A dispensing nozzle is a bent stainless tube, 6 mm outside. It must be clamped under a valve so that it can be turned to any angle first and then stays there. Your part is what the clamping nut takes hold of.

Take the tube's upper end as zero, measured downward. The valve ends there in a flat face 10.6 mm across with a 3 mm bore, and the joint must hold sealant at up to 180 bar, if the nozzle clogs. The tube is straight for 12 mm and then bends. The union nut screws onto the valve from below. Its pocket is 11 mm across, and its shoulder, 3 mm down, has a bore of 8.4 mm and is 3 mm thick.

The nozzle comes off for cleaning, with solvent and a scraper. 60 a year.

A plain flange lets the tube stand at any angle, and friction holds it once the nut is tight. A key or flats would only allow steps. The flange's flat top seals metal to metal on the valve's face, and its tightness at 180 bar is to be tested.

The flange is 10.6 mm across, the same as the valve's face, and 3 mm thick to fill the space above the nut's shoulder. Below it an 8 mm sleeve passes through the nut's 8.4 mm bore and ends 8 mm down, clear of the tube's bend.

The bore is 6.1 mm, which leaves 0.05 mm all round for silver solder. Sealant pushes the tube down with at most 18 N/mm² x 28 mm² = 500 N. The joint has 8 mm x 6π = 150 mm², so the solder sees under 4 N/mm².

I turn it from 304 bar, since it has to take solder and solvent. The lower edge of the sleeve is broken, so it finds the nut's bore easily.

The model, in CadQuery:

```python
"""Nozzle collar."""

import cadquery as cq

NOZZLE_COLLAR = [(3.05, -8), (3.7, -8), (4, -7.7), (4, -3), (5.3, -3), (5.3, 0), (3.05, 0)]


def lathe_piece(profile):
    """A profile of (radius, length) revolved about the Z axis."""
    return cq.Workplane("XZ").polyline(profile).close().revolve(360, (0, 0, 0), (0, 1, 0))


def make_nozzle_collar():
    """The nozzle is turned to its angle; the union nut then clamps this collar against the valve's face."""
    return lathe_piece(NOZZLE_COLLAR)


result = make_nozzle_collar()
```
